Design a propeller for a 30 g indoor quadcopter, to lift while turning anticlockwise seen from above.

- Shaft: 1.0 mm across, standing 3.9 mm above the seat, with a 0.15 mm chamfer at its end. The buyer changes the propeller with a small hand tool. A shallow ring in the shaft lies 1.5 to 2.7 mm above the seat.
- Seat: 3.4 mm across. The motor's top, 10.5 mm across, lies 0.25 mm below it.
- Guard: keep within 16 mm of the axis.
- Duty: 55,000 rpm, at least 0.15 N of lift and up to 0.25 N at full throttle. The motor gives 1.2 mN m continuously and 2 mN m at peak.
- Surroundings: 5 to 40 °C, damp air, frequent knocks.
- Balance: no machine is available to correct it.
- Volume: 40,000 a year.

Knocks and a press fit call for a tough plastic that does not craze under stress. I choose PA6, injection moulded, with the bore reamed afterwards.

Four equal blades reach a diameter of 31 mm. Over the outer half their pitch is about 30 mm per turn. They are about 0.7 to 0.8 mm thick at mid-chord and 0.4 to 0.5 mm at the edges, so that the mould fills. Lift and torque remain to be tested.

At 55,000 rpm a blade of 0.046 g, centred 9.1 mm out, pulls with 14 N. Over the 2.4 mm² where it leaves the hub, that is 6 MPa.

The hub is 5.7 mm across and uses all 3.9 mm of shaft. Its bore is 0.97 mm, 0.03 mm tight, to keep some grip when nylon is warm and damp. The shaft's ring and chamfer give no grip; over the other 2.55 mm, peak torque needs only about 2.5 MPa of pressure at a friction of 0.2. One degree of draft lets the hub leave the upper half of the mould. Under each blade the lower half forms the hub's side, and there the same taper would be an undercut of up to 0.05 mm. So the hub is recessed under the four blades and tapers 1° the other way, narrowing to 5.4 mm across at the seat. Each recess is 0.15 mm deep at the seat, and its sides lean by at least 5°, because the two halves of the mould meet along them.

The model, in FreeCAD:

```python
"""Propeller CCW."""

import math

import FreeCAD as App
import Part
from FreeCAD import Vector

PROP_BORE = 0.97
BLADES, HUB_D, HUB_H, HUB_DRAFT, HUB_EDGE = 4, 5.7, 3.9, 1, 0.4
BLADE = [(2, 1.15, 2, 2.2, 0.1, 1.1), (4.5, 1.85, 2, 2.7, 0.2, 0.95), (7.3, 2.5, 2, 2.85, 0.3, 0.85),
         (10.5, 2.65, 2.25, 2.4, 0.3, 0.8), (13, 2.35, 2.5, 1.8, 0.22, 0.75), (15.4, 1.8, 2.75, 1.15, 0.12, 0.7)]
BLADE_EDGE = 0.5
# Recess in the hub's side under a blade: width across the hub at the seat, and outline across the blade, whose upper edge runs through the blade and ends just past its two edges
HUB_FOOT_D, HUB_RECESS = 5.4, [(-1.5, 0), (1.7, 0), (1.4, 3.2), (-1.4, 0.8)]


def blade_line(row, hand, lift=0, edge=0):
    """Trailing edge, crown and leading edge of a blade's section, in the plane across the blade."""
    x, half, z, rise, camber, _ = row
    return [Vector(x, -hand * half, z - rise / 2 + edge), Vector(x, 0, z + camber + lift),
            Vector(x, hand * half, z + rise / 2 + edge)]


def spline(points):
    curve = Part.BSplineCurve()
    curve.interpolate(points)
    return curve.toShape()


bore = PROP_BORE

sections = []
for row in BLADE:
    top, below = blade_line(row, 1, row[5] / 2, BLADE_EDGE / 2), blade_line(row, 1, -row[5] / 2, -BLADE_EDGE / 2)
    sections.append(Part.Wire([
        spline(top),
        Part.makeLine(top[-1], below[-1]),
        spline(below[::-1]),
        Part.makeLine(below[0], top[0]),
    ]))
blade = Part.makeLoft(sections, True, False, False, 8)

# the lower half of the mould forms the hub's side under the blades, so there the hub narrows toward the seat
draft = HUB_H * math.tan(math.radians(HUB_DRAFT))
outline = [Vector(BLADE[0][0], y, z) for y, z in HUB_RECESS]
recess = Part.Face(Part.makePolygon(outline + outline[:1])).extrude(Vector(HUB_D / 2, 0, 0))
recess = recess.cut(Part.makeCone(HUB_FOOT_D / 2, HUB_FOOT_D / 2 + draft, HUB_H)).removeSplitter()

prop = Part.makeCone(HUB_D / 2, HUB_D / 2 - draft, HUB_H)
prop = prop.makeFillet(HUB_EDGE, [e for e in prop.Edges if e.CenterOfMass.z > HUB_H - 0.01])

angles = [i * 360 / BLADES for i in range(BLADES)]
prop = prop.cut([recess.rotated(Vector(0, 0, 0), Vector(0, 0, 1), a) for a in angles]).removeSplitter()
prop = prop.fuse([blade.rotated(Vector(0, 0, 0), Vector(0, 0, 1), a) for a in angles]).removeSplitter()
prop = prop.cut(Part.makeCylinder(bore / 2, HUB_H + 2, Vector(0, 0, -1)))

result = prop
Part.show(result)
```
